It closes the underside of a motor pod and lets in 0.07 m³/s of cooling air. Heights run down from the seam, where it meets an upper cowl of 173 mm outside radius; angles run clockwise seen from below, from the pod's outward direction. M4 seats at 171.6 mm radius lie 10 mm down at 40, 150, 260 and 330°. An arm 90 mm wide and 118 mm high, with 40 mm corners, enters at 210°, and a 70 mm tube at 96°, both centred on the seam. Inside, a drum of 165 mm radius reaches 65 mm down, then an air guide narrows from 162 mm radius at 61 mm to 123 mm at 191 mm, with a 110 mm inlet in its floor. Rain gets in. Yearly need: 150.

A round, thin shell in these numbers is a job for spinning. Aluminium 3003 sheet of 1.2 mm ends at about 1.05 mm after spinning and sanding.

The side is a 660 mm arc that starts upright at the seam and closes in to about 131 mm radius at 232 mm depth. The gap round the guide widens from about 8 mm at its rim to 21 mm at its floor, and 40 mm is left under the floor, where the air turns into the inlet.

Thirty slots, 6 mm wide and slanted 25°, start 68 mm down, just below the drum and the arm's opening. Each has a round hole beneath it. Together they open about 11,200 mm², so the air enters at 6 m/s.

The openings for arm and tube are 3 and 2 mm larger than what passes through them. They are milled after spinning, as are the slots, because the blank must be whole while it turns. Water leaves by a 30 mm hole at the bottom.

The model, in CadQuery:

```python
"""Left lower cowl, drawn upside down: the seam is at z = 0, z runs down the pod, and x points outward."""

from math import asin, atan2, cos, degrees, dist, pi, radians, sin, sqrt, tan
import cadquery as cq

BRANCH_W = 90
BRANCH_H = 118
ARM_EDGE = 40
BAR_D = 70
BAR_SWEEP = 24
POD_R, POD_ARC, COWL_DOWN, COWL_EDGE, COWL_SEAM = 173, 660, 232, 8, 0.4
COWL_T = 1.05
COWL_DRAIN = 30
BRANCH_ANGLE, BAR_ANGLE = 210, 120 - BAR_SWEEP
SLOTS = 30
SLOT_W = 6
SLOT_SLANT = 25
LOWER_SLOTS = (71, 119, 132)
COWL_SCREW_ANGLES = (40, 150, 260, 330)
COWL_SCREW_Z = 10


def polar(r, angle, z=0):
    return cq.Vector(r * cos(radians(angle)), r * sin(radians(angle)), z)


def girth(z, inset=0):
    """Radius of the pod's curved side at height z."""
    return POD_R - POD_ARC + sqrt((POD_ARC - inset) ** 2 - z * z)


def radial(angle, r=0):
    """A plane seen from outside the pod: x to the right, y up."""
    return cq.Workplane(cq.Plane(polar(r, angle), polar(1, angle + 90), polar(1, angle)))


def slot_group(heights):
    """Three neighbouring slots seen square on: the two ends of each, and its round hole."""
    middle = (heights[0] + heights[1]) / 2
    return [
        [(girth(z) * sin(2 * pi * k / SLOTS + (z - middle) * tan(radians(SLOT_SLANT)) / POD_R), z) for z in heights]
        for k in (-1, 0, 1)
    ]


SLOT_ANGLES = range(0, 360, 3 * 360 // SLOTS)

hand = -1
high = COWL_DOWN
mouth = COWL_DRAIN
heights = LOWER_SLOTS

# The rounded edge has the same centre inside and outside
edge_z = high - COWL_EDGE
edge_x = girth(edge_z, COWL_EDGE)
tilt = degrees(asin(edge_z / (POD_ARC - COWL_EDGE)))


def edge_point(inset, angle):
    r = COWL_EDGE - inset
    return edge_x + r * cos(radians(angle)), edge_z + r * sin(radians(angle))


shell = (
    cq.Workplane("XZ")
    .moveTo(mouth / 2, high)
    .lineTo(edge_x, high)
    .threePointArc(edge_point(0, (90 + tilt) / 2), edge_point(0, tilt))
    .threePointArc((girth(high / 2), high / 2), (girth(COWL_SEAM), COWL_SEAM))
    .lineTo(girth(COWL_SEAM, COWL_T), COWL_SEAM)
    .threePointArc((girth(high / 2, COWL_T), high / 2), edge_point(COWL_T, tilt))
    .threePointArc(edge_point(COWL_T, (90 + tilt) / 2), (edge_x, high - COWL_T))
    .lineTo(mouth / 2, high - COWL_T)
    .close()
    .revolve(360, (0, 0, 0), (0, 1, 0))
)

for a in SLOT_ANGLES:
    slots = radial(a, 140)
    for start, end, hole in slot_group(heights):
        centre = ((start[0] + end[0]) / 2, (start[1] + end[1]) / 2)
        slant = degrees(atan2(end[1] - start[1], end[0] - start[0]))
        slots = (
            slots.pushPoints([centre])
            .slot2D(dist(start, end) + SLOT_W, SLOT_W, slant)
            .pushPoints([hole])
            .circle(SLOT_W / 2)
        )
    shell = shell.cut(slots.extrude(50))

branch_notch = cq.Sketch().rect(BRANCH_W + 3, BRANCH_H + 3).vertices().fillet(ARM_EDGE + 1.5).reset()
shell = shell.cut(radial(hand * BRANCH_ANGLE, 140).placeSketch(branch_notch).extrude(50))
shell = shell.cut(radial(hand * BAR_ANGLE, 140).circle(BAR_D / 2 + 1).extrude(50))

for a in COWL_SCREW_ANGLES:
    shell = shell.cut(radial(hand * a, POD_R + 1).pushPoints([(0, COWL_SCREW_Z)]).circle(4.5 / 2).extrude(-6))

result = shell
```
